Design the housing over the electronics low on a public kiosk's back. Nothing should stand on its top. 300 a year.

Datum: mid-width, on the frame's rear face, at deck level; x to the right seen from the front, z up.
- Frame: M4 threads at x ±364, z 33, 213, 393, 573. Room: x ±374, z 0 to 663.
- Contents reach 43 mm back, but only 22 mm at and below the opening's lower edge, connectors aside.
- Frame's feet: x ±294 to ±334, z 0 to 10, reaching 45.5 mm back.
- Door opening: 644 x 443 mm, from z 67. Two hinges on the right side: M4 at z 108.5, 138.5, 438.5 and 468.5, 35.6 mm back.
- At z 570: 80 mm fans at x ±60 (holes 71.5 mm square), speakers at x ±235 (ears 104 mm apart), 6.35 mm aerial socket at x 140.
- Connector plate, 240 x 46 mm, at (-170, 30), with M3 studs 6 mm in from its edges.
- One M4 earth stud.

Load: 250 N inward on the opening's lower edge.

The back wall stands 51.5 mm behind the frame, 7 mm clear of the contents and 4.8 mm clear of the frame's feet. One laser-cut blank of 1.2 mm HC340LA bends to a hat: back, two sides, and flanges with 5.5 mm holes for the frame's screws. It is powder coated, with the earth stud's seat masked so that the lug meets bare steel. The top slopes at 30 degrees, so cups slide off.

The weak place is the strip under the opening, 66 mm high and further cut by the connector window. I turn a 25 mm flange inward along both its edges, which makes it a channel. Under 250 N at mid-span it has 40 N m to carry, which would be about 100 MPa if both flanges shared it. But the load is on the upper edge and twists the channel, so the upper flange carries nearly all of it, at about 200 MPa. The flat ends, where that flange stops 27 mm short of the sides, see a little more. DC01 can yield from 140 MPa, so a strip of it could stay bent. That is why the blank is HC340LA, which yields at 340 MPa or more, 1.7 times what the upper flange sees. It still bends to an inside radius of 1.2 mm, but springs back more than DC01, which the press brake has to allow for.

Grilles are cut straight into the back: 4 mm slots over the fans and 3 mm over the speakers, too narrow for a finger. Hinge screws go into pressed-in M4 nuts in the side wall, because 1.2 mm is too thin to tap.

CAD program (CadQuery, mm):

```python
"""Bay shell. Its origin is on the outside of its back, level with the deck."""

import math
import cadquery as cq

CLEAR = {2: 2.4, 3: 3.4, 4: 4.5, 8: 9}
CLINCH_HOLE = {3: 4.2, 4: 5.4}
STANDOFF_HOLE, WIDE_HOLE = 4.2, 5.5
BASE_H = 50
BASE_Z = 85
DECK = BASE_Z + BASE_H
SLAB_W, SLAB_D, TOP = 770, 50, 1825
RAIL_W = 11
GLASS_T = 4
GLASS_GAP = 1
TAPE_T = 1
CARRIER_T = 1.5
TUBE_W = 20
TUBE_D = 40
FRAME_X = SLAB_W / 2 - RAIL_W
GLASS_Y = GLASS_GAP - SLAB_D / 2
CARRIER_Y = GLASS_Y + GLASS_T + TAPE_T
FRAME_Y = CARRIER_Y + CARRIER_T
REAR_Y = FRAME_Y + TUBE_D
CAP_T = 3
CAP_BOX_H = 11
RAIL_TOP = TOP - CAP_T
FOOT_T = 10
UPRIGHT_Z, UPRIGHT_TOP = DECK + FOOT_T, RAIL_TOP - CAP_BOX_H
UPRIGHT_MID = (UPRIGHT_Z + UPRIGHT_TOP) / 2
COVER_SCREW_Z = [UPRIGHT_MID + 180 * (k - 4.5) for k in range(10)]
COVER_SCREW_X = FRAME_X - TUBE_W / 2
BAY_W, BAY_Y, BAY_T, BAY_Z, BAY_SLOPE, BAY_TOP = 676, 74, 1.2, DECK + 1, 30, 797  # HC340LA sheet: DC01 could yield under the opening
OPENING_W, OPENING_Z, OPENING_TOP, OPENING_R = 644, 202, 645, 8  # the two plates that carry the electronics pass through it whole
SILL_D, SILL_RELIEF, KICK_W = 25, 3, 576  # two flanges make a channel of the wall under the opening
DOOR_D = 7.8
DOOR_GAP = 0.8
DOOR_RISE = DOOR_GAP + DOOR_D
DOOR_Y = BAY_Y + DOOR_RISE
DOOR_Z = (OPENING_Z + OPENING_TOP) / 2
HINGE_SPAN = 330
HINGE_R = 4.5
HINGE_HOLE, HINGE_PITCH = 29, 30  # from the pin, and apart
HINGE_Y = DOOR_Y + HINGE_R
VENT_W = 4
FAN_X = 60
FAN_Z = 705
FAN_HOLES = 71.5
FAN_BORE = 76
SPEAKER_X = 235
SPEAKER_H = 50
SPEAKER_EARS = 104
ANTENNA_X = 140
SMA_D = 6.35
PANEL_X, PANEL_Z, PANEL_W, PANEL_H, PANEL_RIM = -170, 165, 240, 46, 6
PANEL_STUDS = [(x * (PANEL_W / 2 - PANEL_RIM), z * (PANEL_H / 2 - PANEL_RIM)) for x in (-1, 1) for z in (-1, 1)]  # flush outside, nutted inside
BAY_SCREW_Z = [z for z in COVER_SCREW_Z if z < BAY_TOP]


def above(points, z0):
    return [(x, z - z0) for x, z in points]


SIDES = (-1, 1)
FAN_SCREWS = [(s * FAN_X + x * FAN_HOLES / 2, FAN_Z + z * FAN_HOLES / 2) for s in SIDES for x in SIDES for z in SIDES]
SPEAKER_SCREWS = [(s * SPEAKER_X + x * SPEAKER_EARS / 2, FAN_Z) for s in SIDES for x in SIDES]
HINGES = [(HINGE_Y, DOOR_Z + s * HINGE_SPAN / 2) for s in SIDES]
BAY_LEAF_SCREWS = [(y - HINGE_HOLE, z + s * HINGE_PITCH / 2) for y, z in HINGES for s in SIDES]
EARTH_SPOT = {"bay": (-10, 182)}


def folded(plane, points, t):
    """The section of a bent sheet: points on its middle line, the inside radius one thickness."""
    section = plane
    points = [cq.Vector(*p) for p in points]
    for path in (points, points[::-1]):  # up one face of the sheet and back down the other
        ways = [(b - a).normalized() for a, b in zip(path, path[1:])]
        offsets = [cq.Vector(-way.y, way.x) * (t / 2) for way in ways]
        start, end = path[0] + offsets[0], path[-1] + offsets[-1]
        section = section.moveTo(start.x, start.y) if path is points else section.lineTo(start.x, start.y)
        for i, corner in enumerate(path[1:-1]):
            setback = 1.5 * t * math.tan(ways[i].getAngle(ways[i + 1]) / 2)
            a = corner - ways[i] * setback + offsets[i]
            b = corner + ways[i + 1] * setback + offsets[i + 1]
            section = section.lineTo(a.x, a.y).tangentArcPoint((b.x, b.y), relative=False)
        section = section.lineTo(end.x, end.y)
    return section.close()


def holes(plane, *groups):
    """Round holes, each group a diameter and its places."""
    pattern = plane
    for d, places in groups:
        pattern = pattern.pushPoints(places).circle(d / 2)
    return pattern


t, z0, slope = BAY_T, DECK, math.radians(BAY_SLOPE)
x, edge, wall, foot = (BAY_W - t) / 2, FRAME_X - 0.5, -t / 2, REAR_Y + t / 2 - BAY_Y
lip = (foot + t / 2, BAY_TOP - t - z0)
knee = lip[1] - (wall - lip[0]) * math.tan(slope)
flat_top = knee - 1.5 * t * math.tan((math.pi / 2 - slope) / 2)
sill_w = OPENING_W - 2 * (OPENING_R + SILL_RELIEF)
outside = cq.Workplane("XZ", origin=(0, 1, 0))


def window(x, z, width, height, radius):
    """A cutter with round corners through the back wall."""
    return outside.center(x, z).rect(width, height).extrude(2 + t).edges("|Y").fillet(radius)


hat = [(-edge, foot), (-x, foot), (-x, wall), (x, wall), (x, foot), (edge, foot)]
shell = folded(cq.Workplane("XY", origin=(0, 0, BAY_Z - z0)), hat, t).extrude(BAY_TOP - BAY_Z)

# the sides follow the sloping top
shell = shell.cut(
    cq.Workplane("YZ")
    .polyline([(1, flat_top), (1, BAY_TOP), (foot + 1.5 * t, BAY_TOP), (foot + 1.5 * t, BAY_TOP - z0), (-2 * t, knee + 1.5 * t), (-2 * t, flat_top)])
    .close()
    .extrude(FRAME_X, both=True)
)
shell = shell.union(folded(cq.Workplane("YZ"), [(wall, flat_top - 10), (wall, knee), lip], t).extrude(BAY_W / 2 - 2 * t, both=True))

shell = shell.cut(window(0, DOOR_Z - z0, OPENING_W, OPENING_TOP - OPENING_Z, OPENING_R))
# room and reliefs for the two flanges
shell = shell.cut(window(0, OPENING_Z - z0, sill_w + 2 * SILL_RELIEF, 6 * t, 1))
shell = shell.cut(window(0, BAY_Z - z0, KICK_W + 2 * SILL_RELIEF, 6 * t, 1))
for z, way, width in ((OPENING_Z - z0, -1, sill_w), (BAY_Z - z0, 1, KICK_W)):
    flange = [(wall, z + way * 5 * t), (wall, z + way * t / 2), (-SILL_D, z + way * t / 2)]
    shell = shell.union(folded(cq.Workplane("YZ"), flange, t).extrude(width / 2, both=True))

shell = shell.cut(window(PANEL_X, PANEL_Z - z0, PANEL_W - 4 * PANEL_RIM, PANEL_H - 2 * PANEL_RIM, 4))
grilles = outside
for k in range(-5, 6):  # fan grille
    length = round(2 * math.sqrt((FAN_BORE / 2) ** 2 - (6.5 * k) ** 2))
    grilles = grilles.pushPoints([(s * FAN_X + 6.5 * k, FAN_Z - z0) for s in SIDES]).slot2D(length, VENT_W, 90)
# speaker grille
grilles = grilles.pushPoints([(s * SPEAKER_X + 6 * k, FAN_Z - z0) for s in SIDES for k in range(-6, 7)]).slot2D(SPEAKER_H - 12, 3, 90)
shell = shell.cut(grilles.extrude(2 + t))

shell = shell.cut(
    holes(cq.Workplane("XZ"), (WIDE_HOLE, above(FAN_SCREWS, z0)), (STANDOFF_HOLE, above(SPEAKER_SCREWS, z0)), (SMA_D + 0.15, [(ANTENNA_X, FAN_Z - z0)]),
          (CLEAR[3], [(PANEL_X + px, PANEL_Z + pz - z0) for px, pz in PANEL_STUDS]), (4, above([EARTH_SPOT["bay"]], z0)),
          (WIDE_HOLE, [(s * COVER_SCREW_X, sz - z0) for s in SIDES for sz in BAY_SCREW_Z])).extrude(BAY_Y)
)
shell = shell.cut(
    holes(cq.Workplane("YZ", origin=(x, 0, 0)), (CLINCH_HOLE[4], [(py - BAY_Y, pz - z0) for py, pz in BAY_LEAF_SCREWS])).extrude(t, both=True)
)

result = shell
```
